- Rear half of a charging station's head: a sealed room for 240 V electronics that slides down into a post.
- Datum: middle of the room's lower front edge; X right, Y up, Z forward.
- Post: 192 mm wide inside, top at Y 176. Its 9 mm guide grooves, open from X ±90, take this part's flange, a 2 mm seal and the front panel's 3 mm flange.
- Terminal cover behind: front at Z -71, top at Y 16.
- Boards: 124 × 180 and 124 × 105 mm, centred at Y 135 and 292.
- Holes facing down: cord 25.3 mm at X 136, Z -17.5; power lead 25.3 mm at X 46 and breather 12.3 mm at X -46, both at Z -38.
- Eleven screws from behind hold the panel; springs are riveted to both side walls.
- A cap with shoulders covers top, back and sides down to Y 168; its bracket is screwed to this part's back at X ±20, Y 200.
- Below, a plug holder passes through within X ±62, Y -141 to -8.6. Its front cover passes on a 300 N pull.
- Rain, -30 to 50 °C.
- 4,000 a year; three mould slides at most.

Live parts and knocks call for flame-retardant PC-ABS, moulded with 3 mm walls.

The room is 65 mm deep, which leaves 6 mm to the terminal cover. The cord must leave outside the post, so a box 40 mm deep reaches out to X 158. It starts at Y 183, 7 mm above the post's edge. The flange is 190 mm wide and 3 mm thick; with seal and panel it makes 8 mm in the 9 mm grooves.

The main room's walls step in round its eight screws, so their heads stay outside. All eleven screws go down hollow posts, each with an O-ring groove at its tip. A low kerb shields the seal. It is open at the bottom, and for 92 mm at the cord box, where the cap's shoulder keeps the rain off.

Below the room, an apron carries the front cover round the plug's opening. Two upright rails and three cross ribs stiffen it against the 300 N pull.

The three slides form the cord, lead and breather holes. None is left for the rivet holes in the side walls, so these are drilled.

The part in build123d (millimetres):

```python
"""Head housing."""

from math import radians, tan
from build123d import *

SIDES = (1, -1)
WALL = 3
DRAFT = 1
RIB = 1.8
RIB_DRAFT = 0.6
LOW = (Align.CENTER, Align.CENTER, Align.MIN)
PILOT = {2.9: 2.3, 3.5: 2.8, 4.2: 3.3}  # thread-forming screws
BOSS = {2.9: 6.4, 3.5: 7.5, 4.2: 8.4}
CLEAR = {2.9: 3.2, 3.5: 4, 4: 4.5, 4.2: 4.6, 5: 5.5, 6: 6.6}
SHELL_H = 1206
SILL_Z = 790
PART_Y, FACE_Z = -20, 1030
FACE_H = 260
BROW_STEP = 6
ROOM_HALF, ROOM_H, ROOM_ARCH, ROOM_D = 88, 343, 25, 65
FLANGE = 7
GASKET_T = 2
EAR_X, EAR_Y0, EAR_Y1, EAR_D, EAR_FLANGE = 158, 183, 268, 40, 2  # cord box under the right shoulder
CORD_X = 136
CORD_Z = -17.5
LEAD_X = 46
LEAD_Z = -38
GLAND_HOLE = 25.3
GLAND_NUT_AF = 32
GLAND_NUT_H = 5
HEAD_SCREWS, SCREW_BAY = [(s * 73, y) for y in (16, 105, 285, 333) for s in SIDES], 12
EAR_SCREWS, EAR_BOSS, HEAD_POST, WELL_D, WELL_BORE = [(143, 253), (149, 212), (102, 197)], -7.5, 20, 13.5, 9
WELL_GROOVE = (6.8, 0.8)
CORE_GRIP = (110, 228)
CORE_GRIP_HOLES = [(0, s * 15) for s in SIDES]
CORE_GRIP_BORE = 10
VENT_X = -LEAD_X
VENT_HOLE = 12.3
GUSSETS = [(s, y) for s in SIDES for y in (50, 165)] + [(-1, 220), (-1, 250)]  # side and height
BOARD_Z, POWER_Y, CONTROL_Y, POWER_BOARD, CONTROL_BOARD = -54, 135, 292, (124, 180), (124, 105)
POWER_HOLES, CONTROL_HOLES = ([(a * (w / 2 - 5), b * (h / 2 - 5)) for a in SIDES for b in SIDES] for w, h in (POWER_BOARD, CONTROL_BOARD))
SPRING_Z = -25
SPRING_RIVETS = (122, 132)
RIVET_HOLE = 3.1
RIVET_SINK = 5.8
FOOT_Y = SILL_Z - FACE_Z
APRON_WINDOW, APRON_DRAIN = (-66, 66, -155, -8), (30, 50)  # left, right, bottom, top; from and to
APRON_RAIL_X, APRON_RAIL_D, APRON_RIBS, APRON_RIB_D = 83, 24, (-159, -194, -229), 12
COVER_SCREWS, GRILLE_SCREWS, GRILLE_POST = [(s * 74, -24) for s in SIDES], [(0, -170), (0, -218)], 26
PROP_LIFT = 250
PROP_X = 91
PROP_HOLE = 5
PROP_HOLES = [(s * PROP_X, SHELL_H - PROP_LIFT - FACE_Z + PROP_HOLE / 2) for s in SIDES]  # for service the head is raised by PROP_LIFT; a key through apron and front cover then lies across the post's top
STAY_X = 20
STAY_Y = 200
STAY_BOSS = 8
POST_Z, POST_D, POST_CORE, POST_PILOT, EARTH_TIE = -27, 8, 4, 11, (73, 180)  # the housing's posts for the earth terminal and the tie of the cord's earth
COMMON_AT = (33, 38)
COMMON_SCREWS = [(s * 19, 0) for s in SIDES]
HEAD = Pos(0, PART_Y, FACE_Z) * Rot(90, 0, 0)
FACING_FRONT = Rot(90, 0, 0)


def lean(length, angle=DRAFT):
    return length * tan(radians(angle))


def shifted(places, dx, dy):
    return [(x + dx, y + dy) for x, y in places]


def grid_lines(xs, ys):
    return [((x, min(ys)), (x, max(ys))) for x in xs] + [((min(xs), y), (max(xs), y)) for y in ys]


CORD_GLAND = HEAD * Pos(CORD_X, EAR_Y0 + lean(-CORD_Z), CORD_Z) * Rot(90 + DRAFT, 0, 0)
LEAD_GLAND = HEAD * Pos(LEAD_X, lean(-LEAD_Z), LEAD_Z) * Rot(90 + DRAFT, 0, 0)
VENT = Pos(VENT_X - LEAD_X, 0) * LEAD_GLAND
GLAND_HOLES = [(Pos((HEAD.inverse() * seat).position) * FACING_FRONT, d) for seat, d in ((CORD_GLAND, GLAND_HOLE), (LEAD_GLAND, GLAND_HOLE), (VENT, VENT_HOLE))]
SPRING_SEATS = [Plane((s * (ROOM_HALF - lean(-SPRING_Z)), 0, SPRING_Z), x_dir=(-lean(1), 0, -s), z_dir=(s, 0, -lean(1))).location for s in SIDES]
RIVET_SEATS = [seat * Pos(0, y) for seat in SPRING_SEATS for y in SPRING_RIVETS]


def rounds(places, z0, z1, d, mode=Mode.ADD):
    with Locations(*[(p if isinstance(p, Location) else Pos(*p)) * Pos(0, 0, (z0 + z1) / 2) for p in places]):
        Cylinder(d / 2, abs(z1 - z0), mode=mode)


def holes(places, z0, z1, d):
    rounds(places, z0, z1, d, Mode.SUBTRACT)


def bosses(places, root, tip, d, mode=Mode.ADD, draft=RIB_DRAFT):
    """Drafted bosses or cored holes, d across at the tip."""
    radii = (d / 2 + lean(abs(tip - root), draft), d / 2)[::1 if tip > root else -1]
    with Locations(*[(p if isinstance(p, Location) else Pos(*p)) * Pos(0, 0, min(root, tip)) for p in places]):
        Cone(*radii, abs(tip - root), align=LOW, mode=mode)


def pilots(places, mouth, floor, screw):
    """Cored holes for thread-forming screws."""
    bosses(places, mouth, floor, PILOT[screw] - 2 * lean(abs(floor - mouth), 0.5), Mode.SUBTRACT, 0.5)


def countersinks(places, d):
    """Of 90 degrees, d across at the face."""
    bosses(places, d / 8, -d / 3, d / 3, Mode.SUBTRACT, 45)


def rect(x0, x1, y0, y1, r=0):
    with BuildSketch() as sketch:
        with Locations(((x0 + x1) / 2, (y0 + y1) / 2)):
            Rectangle(abs(x1 - x0), abs(y1 - y0))
        if r:
            fillet(sketch.vertices(), r)
    return sketch.sketch


def drawn(sketch, root, tip, draft=DRAFT, mode=Mode.ADD, on=Plane.XY):
    """Extrudes a sketch from root to tip, narrowing toward the tip."""
    plane = on.offset(root)
    extrude(plane * sketch, abs(tip - root), dir=plane.z_dir * (1 if tip > root else -1), taper=draft, mode=mode)


def ribs(lines, root, tip, t=RIB, mode=Mode.ADD):
    """Drafted ribs, t thick at the root, each from one (x, y) to another."""
    for start, end in lines:
        run = Vector(end) - Vector(start)
        drawn(rect(0, run.length, -t / 2, t / 2), root, tip, RIB_DRAFT, mode, Plane(start, x_dir=run, z_dir=(0, 0, 1)))


def coved(sketch, root, tip, r, mode=Mode.ADD):
    """A drafted cup or pocket, rounded where its wall meets its floor."""
    with BuildPart() as cup:
        drawn(sketch, root, tip)
        fillet(cup.edges().group_by(Axis.Z)[-1 if tip > root else 0], r)
    add(cup.part, mode=mode)


def head_outline(grow, ear=None, half=ROOM_HALF):
    """The sealed room with its arched top; with ear, the cord box too, grown by that much."""
    x = half + grow
    with BuildSketch() as sketch:
        with BuildLine():
            Polyline((-x, ROOM_H + grow * 0.6), (-x, -grow), (x, -grow), (x, ROOM_H + grow * 0.6))
            ThreePointArc((x, ROOM_H + grow * 0.6), (0, ROOM_H + ROOM_ARCH + grow), (-x, ROOM_H + grow * 0.6))
        make_face()
        fillet(sketch.vertices().group_by(Axis.Y)[-1], 10 + grow)
        fillet(sketch.vertices().group_by(Axis.Y)[0], max(2 + grow, 1.5))
        if ear is not None:
            add(ear_outline(ear))
    return sketch.sketch


def ear_outline(grow):
    return rect(70, EAR_X + grow, EAR_Y0 - grow, EAR_Y1 + grow, 5 + grow)


def screw_bays(grow):
    """The wall steps in round each screw, so that the heads lie outside the sealed room; at top and bottom, round the whole corner."""
    half, first, last = SCREW_BAY / 2 + grow, HEAD_SCREWS[0][1], HEAD_SCREWS[-1][1]
    return [rect(x - half * x / abs(x), 1.5 * x, y - half - 50 * (y == first), y + half + 50 * (y == last), half - 1) for x, y in HEAD_SCREWS]


def housing_body(inset):
    """The sealed room and the cord box, from the rim down."""
    with BuildPart() as body:
        coved(head_outline(-inset), 0, inset - ROOM_D, 4 - inset)
        coved(ear_outline(-inset), 0, inset - EAR_D, 4 - inset)
        for bay in screw_bays(inset):
            drawn(bay, -ROOM_D, 0, mode=Mode.SUBTRACT)
    return body.part


def screw_wells():
    """Hollow posts that the housing's screws go down: place, height of the mouth, height of the top."""
    return [*[(p, -EAR_D, EAR_BOSS) for p in EAR_SCREWS], *[(p, -WALL, GRILLE_POST) for p in GRILLE_SCREWS],
            *[((x, y), -WALL, HEAD_POST - BROW_STEP * (y > FACE_H)) for x, y in HEAD_SCREWS]]


def housing_moulding():
    floor, edge, wall = WALL - ROOM_D, ROOM_HALF + FLANGE, ROOM_HALF - WALL
    boards = shifted(POWER_HOLES, 0, POWER_Y) + shifted(CONTROL_HOLES, 0, CONTROL_Y)
    stays, grips, posts = [(s * STAY_X, STAY_Y) for s in SIDES], shifted(CORE_GRIP_HOLES, *CORE_GRIP), [EARTH_TIE, *shifted(COMMON_SCREWS, *COMMON_AT)]
    with BuildSketch() as kerb:  # keeps the gasket in place and out of the weather; open below and at the cord box
        add(head_outline(FLANGE))
        add(head_outline(WALL + 1.5, EAR_FLANGE + 1.5), mode=Mode.SUBTRACT)
        add(rect(-edge, edge, -FLANGE, 5), mode=Mode.SUBTRACT)
    with BuildPart() as housing:
        add(housing_body(0))
        drawn(head_outline(FLANGE, EAR_FLANGE), 0, -WALL, 0)
        drawn(kerb.sketch, 0, GASKET_T - 0.3, 0)
        drawn(rect(-edge, edge, FOOT_Y + 2, 20, 8), 0, -WALL, 0)  # apron: behind the grille it stops rain and probes
        drawn(rect(*APRON_WINDOW, 5), 0, -WALL, 0, Mode.SUBTRACT)  # for the holster, and the grille's air
        for s in SIDES:
            drawn(rect(*[s * x for x in APRON_DRAIN], FOOT_Y - 5, FOOT_Y + 5, 2), 0, -WALL, 0, Mode.SUBTRACT)  # drain
            drawn(rect(s * APRON_RAIL_X - WALL / 2, s * APRON_RAIL_X + WALL / 2, FOOT_Y + 6, HEAD_SCREWS[0][1] + SCREW_BAY / 2 + 1), -WALL,
                  -APRON_RAIL_D, RIB_DRAFT)
        ribs([((-APRON_RAIL_X, y), (APRON_RAIL_X, y)) for y in APRON_RIBS], -WALL, -APRON_RIB_D)
        add(housing_body(WALL), mode=Mode.SUBTRACT)
        ribs(grid_lines(sorted({0, *(x for x, y in boards)}), sorted({POWER_Y, *(y for x, y in boards)})), floor, floor + 4)
        ribs([((s * (wall - 7), y), (s * (wall + 1), y)) for s, y in GUSSETS], floor, -WALL, 2.4)
        ribs([grips], WALL - EAR_D, CORD_Z, 2.4)  # the cord's cores are gripped in its notch
        holes([Pos(*CORE_GRIP, CORD_Z) * Rot(0, 90, 0)], -WALL, WALL, CORE_GRIP_BORE)
        x = CORD_X - GLAND_NUT_AF / 2 - 1.4  # this rib keeps the cord gland's nut from turning; the gland is tightened from outside
        ribs([((x, EAR_Y0 + WALL - 1), (x, EAR_Y0 + WALL + GLAND_NUT_H + 1))], WALL - EAR_D, -WALL, 2.8)
        for place, mouth, top in screw_wells():
            bosses([place], mouth + WALL, top, WELL_D)
            bosses([place], mouth, top - WALL, WELL_BORE, Mode.SUBTRACT)
            holes([place], top, top - WALL, CLEAR[4.2])
            if place not in GRILLE_SCREWS:
                holes([place], top, top - WELL_GROOVE[1], WELL_GROOVE[0])
        holes(COVER_SCREWS, 0, -WALL, CLEAR[4.2])
        bosses(boards, floor, BOARD_Z, BOSS[2.9])
        pilots(boards, BOARD_Z, floor - 0.6, 2.9)
        bosses(grips, WALL - EAR_D, CORD_Z, BOSS[2.9])
        pilots(grips, CORD_Z, CORD_Z - 9, 2.9)
        bosses(grips, -EAR_D, CORD_Z - 11, 3, Mode.SUBTRACT)  # cored from behind
        bosses(posts, floor, POST_Z, POST_D)
        pilots(posts, POST_Z, POST_Z - POST_PILOT, 2.9)
        bosses(posts, -ROOM_D, POST_Z - POST_PILOT - 2, POST_CORE, Mode.SUBTRACT)
        bosses(stays, -ROOM_D, -ROOM_D - STAY_BOSS, BOSS[3.5])
        pilots(stays, -ROOM_D - STAY_BOSS, 0.8 - ROOM_D, 3.5)
        for seat, d in GLAND_HOLES:
            holes([seat], 1, -WALL - 1, d)
        holes(PROP_HOLES, 0, -WALL, PROP_HOLE)
    return housing.part


with BuildPart() as housing:
    add(housing_moulding())
    holes(RIVET_SEATS, 1, -WALL - 1, RIVET_HOLE)
    countersinks(RIVET_SEATS, RIVET_SINK)

result = housing.part
```
